Needed at 50,000 a year, this cover closes the underside of a servo 40.1 x 20 mm in plan, from height 0 to a seam at 5.6 mm, where a spigot 37.7 x 17.6 on the middle case enters it by 1 mm. Four 2 mm screws on 35.2 x 15.1 pull it up from below, with heads 3.5 across and 0.9 high that may not stand out; the motor, 15 across at 9.8 from the middle, comes down to height 1.4, and a circuit board 17.2 wide must rest with its underside at 3.6, pressed down by foam, with parts beneath it. At the end away from the motor, the seam also grips a rubber lead relief whose neck is 6.2 x 3.2, to be squeezed to 6 x 2.8.

The cover is a shallow tray and carries little beyond the pull of its screws, so PA6-GF30 with 1.1 mm walls is enough. It is moulded with the parting at its rim. The core forms the room, the screw holes and the lead notch.

A floor 1.1 mm thick leaves 0.3 mm under the motor and 2.5 mm for parts under the board. The board rests on ledges round the corner posts at the lead end and on one small ledge at each side, all at 3.6 mm, so the middle stays free for components.

The four corners are set back 1.2 mm, which keeps the 0.9 mm screw heads 0.3 mm short of the underside. The solid posts above them take the clamping straight to the seam. Half of the relief's opening, 1.4 mm deep, is cut in the end wall.

The part in CadQuery (millimetres):

```python
"""Bottom cover."""

import cadquery as cq

LENGTH = 40.1
WIDTH = 20
LOWER_SEAM = 5.6
CORNER_R = 1.1
BOTTOM_EDGE_R = 0.5
SEAM_BREAK = 0.1
DRAFT = 0.6
WALL = 1.1
FLOOR_R = 0.35
SCREW_PITCH_X, SCREW_PITCH_Y = 35.2, 15.1
SCREW_HOLE_D = 2.2
POST_R = 2
NOTCH_R, NOTCH_DEPTH = 2.5, 1.2  # the bottom cover's corners are set back for the heads
BOARD_Z = 3.6
LEDGE_R, LEDGE_X, LEDGE_L, LEDGE_Y = 3.2, -2.8, 1.2, 7.8
RELIEF_R = 0.8
NOTCH_W = 6
NOTCH_T = 2.8
SCREWS = [(i * SCREW_PITCH_X / 2, j * SCREW_PITCH_Y / 2) for i in (-1, 1) for j in (-1, 1)]


def level(z):
    return cq.Workplane("XY", origin=(0, 0, z))


def corner_posts(radius, z0, z1):
    """The four corners of the case, each rounded about its screw."""
    reach = 10
    return (
        level(z0)
        .rarray(SCREW_PITCH_X + reach, SCREW_PITCH_Y + reach, 2, 2)
        .rect(reach + 2 * radius, reach + 2 * radius)
        .extrude(z1 - z0)
        .edges("|Z")
        .fillet(radius)
    )


def room():
    """The inside of a cover, between its walls and corner posts."""
    reach = 10
    return (
        cq.Sketch()
        .rect(LENGTH - 2 * WALL, WIDTH - 2 * WALL)
        .rarray(SCREW_PITCH_X + reach, SCREW_PITCH_Y + reach, 2, 2)
        .rect(reach + 2 * POST_R, reach + 2 * POST_R, mode="s")
        .reset()
        .vertices("not(<X or >X or <Y or >Y)")
        .fillet(POST_R)
        .reset()
        .vertices("<X or >X or <Y or >Y")
        .fillet(0.6)
        .reset()
    )


def relief_notch():
    """The opening in the lower seam that grips the strain relief's neck."""
    return (
        cq.Workplane("XY", origin=(LENGTH / 2, 0, LOWER_SEAM))
        .box(4 * WALL, NOTCH_W, NOTCH_T)
        .edges("|X")
        .fillet(RELIEF_R)
    )


cover = (
    level(LOWER_SEAM)
    .placeSketch(cq.Sketch().rect(LENGTH, WIDTH).vertices().fillet(CORNER_R).reset())
    .extrude(-LOWER_SEAM, taper=DRAFT)
    .faces("<Z")
    .edges()
    .fillet(BOTTOM_EDGE_R)
    .faces(">Z")
    .edges()
    .chamfer(SEAM_BREAK)
    .cut(corner_posts(NOTCH_R, 0, NOTCH_DEPTH))
)

# Room for the motor and the board, with ledges under the board
ledges = (
    cq.Workplane("XY", origin=(LEDGE_X, 0, WALL))
    .rarray(1, WIDTH / 2 + LEDGE_Y, 1, 2)
    .rect(LEDGE_L, WIDTH / 2 - LEDGE_Y)
    .extrude(BOARD_Z - WALL)
    .edges("|Z")
    .fillet(0.3)
)
board_room = (
    level(LOWER_SEAM)
    .placeSketch(room())
    .extrude(WALL - LOWER_SEAM, taper=DRAFT)
    .faces("<Z")
    .edges()
    .fillet(FLOOR_R)
    .cut(corner_posts(LEDGE_R, WALL, BOARD_Z))
    .cut(ledges)
)
screw_holes = (
    level(LOWER_SEAM)
    .pushPoints(SCREWS)
    .circle(SCREW_HOLE_D / 2 + 0.05)
    .extrude(NOTCH_DEPTH - LOWER_SEAM, taper=DRAFT)
)

result = cover.cut(board_room).cut(screw_holes).cut(relief_notch())
```
